Two sealed ball bearings, 12 x 24 x 6 mm, sit on the 12 mm shaft of a drone's motor with 17 mm between their facing sides, and something must keep their inner rings that far apart while it turns with the shaft at up to 4,330 rpm. The inner rings' faces are 15.8 mm across and the standing outer rings, which are held from moving apart, begin at 16.4 mm; the propeller's lift, up to 135 N, passes from the lower inner ring to the upper one through this piece. The drone has six motors, and 2,000 drones are built a year.

The piece may touch only the inner rings, which leaves a plain tube. At 15 mm across it stays 0.7 mm a side inside the standing rings, and still covers most of the inner rings' faces. The 12.2 mm bore slides over the shaft without gripping it, so the bearings alone set the shaft's position.

Strength isn't the issue: 135 N on 60 mm2 is 2.3 MPa. Aluminium 6061 is ample for that, turns quickly and weighs under 3 g.

What matters is the length of 17 mm and two parallel ends. If it were long, it would push the inner rings apart and load the balls sideways; if short, the shaft would have end play. It is therefore turned from tube and faced to length in a second chucking.

The model, in CadQuery:

```python
"""Bearing spacer."""

import cadquery as cq

BEARING_W = 6
BEARING_LOW = -0.5
BEARING_HIGH = 22.5

SPACER_D, SPACER_BORE, SPACER_LENGTH = 15, 12.2, BEARING_HIGH - BEARING_LOW - BEARING_W

result = (
    cq.Workplane("XY")
    .circle(SPACER_D / 2)
    .circle(SPACER_BORE / 2)
    .extrude(SPACER_LENGTH)
)
```
